- Presses a belt end into a toothed slider, and trips an inductive limit switch. 600 a year, two per axis.
- Datum: the slider's outer end x = 0, inward negative; the belt's back z = 0.
- Slider: 29 long, ledges at z = 0 beside a 25 mm belt, M3 threads at x = -8.5 and -18.5, y = ±16. Groove flanks lean 30 degrees; belt pull up to 506 N.
- Switch: its face passes at z = -4. It senses steel up to 2.5 mm away, and other metals only from much nearer.
- Idler: 50 diameter, axis at z = -25, comes as near as x = -36.3.
- Side walls at y = ±21.
- An end plate stands outside the slider, with a notch 27 wide from z = -3 to 0.5. It is 6.5 thick there, and the slider meets it at x = 0 when drawn fully home. The fitter should see there how far the slider has been drawn.

The switch wants steel, and the clamp is a flat plate, so it is laser cut from 3 mm S235 and zinc plated. Its lower face then passes 1 mm above the switch.

The pull tries to lift the teeth out along their flanks with up to 506 × tan 30° = 292 N, or 73 N for each M3 screw. The screws are countersunk so that nothing stands out toward the switch.

The body is 40 mm wide, 1 mm clear of each wall. Its inner end stops at x = -28. There the idler's surface is only 1.4 mm below the belt's back, so a square 3 mm edge would strike it. A 30 degree bevel thins the end to 0.5 mm. At the other end, a tongue 26 mm wide reaches into the plate's notch and shows the slider's position.

The part in FreeCAD (millimetres):

```python
"""Belt clamp. Keeps the belt in the slider's grooves, and is a limit switch's flag. Its tongue, in the end plate's notch, shows how far the slider is drawn."""

import math
import FreeCAD as App
import Part
from FreeCAD import Vector

CLEARANCE = {2.5: 2.9, 3: 3.4, 4: 4.5, 5: 5.5, 6: 6.6}
SUNK_HEAD = {3: (6.72, 2)}  # ISO 10642: head, key
END_T = 12
NOTCH_W = 27
DOCK_DEPTH = 5.5
BELT_PITCH = 5
GRIP_TEETH, LAST_GROOVE, FIRST_RIDGE = 6, 1, 3
GROOVES = [-LAST_GROOVE - k * BELT_PITCH for k in range(GRIP_TEETH)]
SLIDER_L = FIRST_RIDGE - GROOVES[-1]
SLIDE_PLAY = 0.4
CLAMP_W, CLAMP_T, CLAMP_R, CLAMP_SCREW_Y = 40, 3, 1, 16
CLAMP_NOSE, CLAMP_BEVEL, CLAMP_SETBACK = 0.5, 30, 1  # its inner end clears the idler at its nearest
CLAMP_L = SLIDER_L - CLAMP_SETBACK
CLAMP_SCREWS = [(x - BELT_PITCH / 2, s * CLAMP_SCREW_Y) for x in (GROOVES[1], GROOVES[3]) for s in (1, -1)]
TONGUE_W, TONGUE_END = NOTCH_W - 1, END_T - DOCK_DEPTH - SLIDE_PLAY
CLAMP_OUTLINE = [
    (-CLAMP_L, -CLAMP_W / 2), (-SLIDE_PLAY, -CLAMP_W / 2), (-SLIDE_PLAY, -TONGUE_W / 2), (TONGUE_END, -TONGUE_W / 2),
    (TONGUE_END, TONGUE_W / 2), (-SLIDE_PLAY, TONGUE_W / 2), (-SLIDE_PLAY, CLAMP_W / 2), (-CLAMP_L, CLAMP_W / 2),
]


def prism(points, direction):
    """The closed polygon through points, extruded along direction."""
    return Part.Face(Part.makePolygon(points + points[:1])).extrude(direction)


def drill(origin, d, depth, lead_in=0.0):
    """The cutter of a hole up from origin, with a chamfer at its mouth."""
    hole = Part.makeCylinder(d / 2, depth, origin)
    if lead_in:
        hole = hole.fuse(Part.makeCone(d / 2 + lead_in, d / 2 - lead_in, 2 * lead_in, origin))
    return hole


def countersink(origin, m, d, depth):
    return drill(origin, d, depth, (SUNK_HEAD[m][0] - d) / 2)


run = (CLAMP_T - CLAMP_NOSE) / math.tan(math.radians(CLAMP_BEVEL))

clamp = prism([Vector(x, y, -CLAMP_T) for x, y in CLAMP_OUTLINE], Vector(0, 0, CLAMP_T))
# the upright edges are the only ones centred at mid-thickness
corners = [e for e in clamp.Edges if abs(e.CenterOfMass.z + CLAMP_T / 2) < 1e-6]
clamp = clamp.makeFillet(CLAMP_R, corners)

bevel = [(-CLAMP_L, -CLAMP_NOSE), (-CLAMP_L, -CLAMP_T), (run - CLAMP_L, -CLAMP_T)]
clamp = clamp.cut(prism([Vector(x, -CLAMP_W / 2, z) for x, z in bevel], Vector(0, CLAMP_W, 0)))

for x, y in CLAMP_SCREWS:
    clamp = clamp.cut(countersink(Vector(x, y, -CLAMP_T), 3, CLEARANCE[3], CLAMP_T))

result = clamp
Part.show(result)
```
